- Closes the outside of a robot's shoulder joint. One goes on each face of the joint, front and back, and a single design should serve both. That makes 800 a year.
- Datum: the joint's axis on the cheek's outer face, z outward, y toward the torso.
- Cheek: a disc of 35 mm radius with a 3 mm bevel, which runs on toward the torso 52 mm wide. M3 threads at x = ±23.5, right through 6.5 mm or more.
- On one face, six screw heads lie just below the surface on a 32 mm circle.
- On the other, a cable comes out of a grommet at y = 46, 13.5 mm across. It has no sleeve: two supply wires of 2 mm and a CAN pair lie side by side, and take 2.5 mm of height. It makes a loose, squarish turn, 34 mm wide on its centre line, and enters at the axis. It winds as the arm lifts through 170°.
- The cap turns close to the chest cover, so it may be 7 mm high at most.

The cable's face asks for more than the screws' face, so I shape the cap for the cable and use it on both.

It is a hollow lid, sintered in PA12 and painted. A disc of 32 mm radius meets the inner edge of the cheek's bevel, and a lobe of 13 mm radius reaches over the grommet. The height is 6 mm with a 1.4 mm top, which leaves 4.6 mm inside. The cable's wires can lie and slide there side by side. They can also cross: two of 2 mm stack to 4 mm, which leaves 0.6 mm, so they may rub there but aren't pinched.

The sides lean in by 4 mm toward the top, so the edge doesn't catch on sleeves or on the chest. The walls are 1.6 to 1.8 mm thick.

Two 7 mm posts carry countersunk M3 screws down to the cheek, so that tightening doesn't dent the lid. At 23.5 mm from the axis they stand beside the straight runs of the cable's turn, and begin 3 mm from its centre line. The two supply wires, side by side, leave 1 mm there, so the CAN pair goes on the inside of the turn.

CAD program (CadQuery, mm):

```python
"""Shoulder cheek cap."""

import math
import cadquery as cq

SUNK_HEAD = 2.24  # x d, ISO 10642
CAP_HEIGHT, CHEEK_BEVEL = 6, 3

d = 70  # housing
radius = 35
port = d * 0.7 - 3  # the cable passes the idle cheek here
screw_d, hole = 3, 3.4
screws = [(s * (radius - 11.5), 0) for s in (-1, 1)]


def belt(plane, inset):
    """The outline of a belt run anticlockwise round the cheek and the port."""
    v = port - 3
    r0, r1 = radius - CHEEK_BEVEL - inset, 13 - inset
    sin = (r0 - r1) / v
    cos = math.sqrt(1 - sin**2)
    return (
        plane.moveTo(-r0 * cos, r0 * sin)
        .threePointArc((0, -r0), (r0 * cos, r0 * sin))
        .lineTo(r1 * cos, v + r1 * sin)
        .threePointArc((0, v + r1), (-r1 * cos, v + r1 * sin))
        .close()
    )


def loft(inset, height, top_inset):
    base = belt(cq.Workplane("XY"), inset)
    return belt(base.workplane(offset=height), top_inset).loft(ruled=True)


def make_cheek_cap():
    """Hides the screws on one side and the cable on the other."""
    cap = loft(0, CAP_HEIGHT, 4).cut(loft(2.2, CAP_HEIGHT - 1.4, 5))
    bosses = cq.Workplane("XY").pushPoints(screws).circle(7 / 2).extrude(CAP_HEIGHT - 1)
    return (
        cap.union(bosses)
        .copyWorkplane(cq.Workplane("XY", origin=(0, 0, CAP_HEIGHT)))
        .pushPoints(screws)
        .cskHole(hole, SUNK_HEAD * screw_d, 90)
    )


result = make_cheek_cap()
```
